The drone's battery slides in from the rear along a flat tray, and something must stop its nose and hold it there. Design that stop; 500 a year.

Datum: the tray's top is z = 0, the pack's nose is y = 0 with the pack on the +y side, and x = 0 is its middle. The pack is 76 mm wide, 63 high and 1.93 kg, rides with its underside at z = 4, and has 4 mm rounded edges. A 20 mm strap runs lengthwise round pack and stop, between z = 10 and z = 30, and pulls the two together.

M3 screws with nuts under the tray are at x = ±30, y = -9.5. In front, a servo stands on 6 mm spacers at x = 8 and 18, y = -14.2, with its ears 5.5 above the tray from y = -11.6 forward. For a hard nose-first landing, allow 60 N forward from the pack, about 3 g.

An upright face with feet in front of it is an angle, so the stop is laser cut from 1.5 mm 5052-H32 aluminium and bent once. That needs no special tool at 500 a year.

The face is 76 mm wide, like the pack, and 32 mm high, so the whole width of the strap bears on it. A foot across the full width would run into the servo's spacers. The middle 44 mm is therefore cut away up to z = 6, and two tabs 16 mm wide remain at the ends. They reach 15 mm forward, and one passes 1 mm beside the nearer spacer and under the servo's ears.

The pack pushes at a mean height of about 20 mm, so 60 × 20 = 1200 N mm. At the screw holes the two tabs have 12.6 mm of width each, 9.4 mm³ together, which gives 127 MPa. The alloy yields at about 190.

The part in CadQuery (millimetres):

```python
"""Battery stop. An angle on two tabs. The pack's nose lies against y = 0."""

import cadquery as cq

M3_CLEAR = 3.4
BATTERY = (76, 190, 63)
FENCE_H, FENCE_T, FENCE_FOOT, FENCE_TAB, FENCE_HOLE = 32, 1.5, 15, 16, 9.5  # the battery's front stop
UP = (True, True, False)
SIDES = (-1, 1)
FENCE_SCREWS = [(i * (BATTERY[0] - FENCE_TAB) / 2, -FENCE_HOLE) for i in SIDES]

stop = (
    cq.Workplane("YZ")
    .moveTo(0, FENCE_H)
    .lineTo(-FENCE_T, FENCE_H)
    .lineTo(-FENCE_T, 2 * FENCE_T)
    .tangentArcPoint((-2 * FENCE_T, FENCE_T), relative=False)
    .lineTo(-FENCE_FOOT, FENCE_T)
    .lineTo(-FENCE_FOOT, 0)
    .lineTo(-2 * FENCE_T, 0)
    .tangentArcPoint((0, 2 * FENCE_T), relative=False)
    .close()
    .extrude(BATTERY[0] / 2, both=True)
)
stop = stop.cut(
    cq.Workplane("XY").box(BATTERY[0] - 2 * FENCE_TAB, 2 * FENCE_FOOT, 4 * FENCE_T, centered=UP)
)
stop = stop.cut(
    cq.Workplane("XY").pushPoints(FENCE_SCREWS).circle(M3_CLEAR / 2).extrude(FENCE_T)
)

result = stop
```
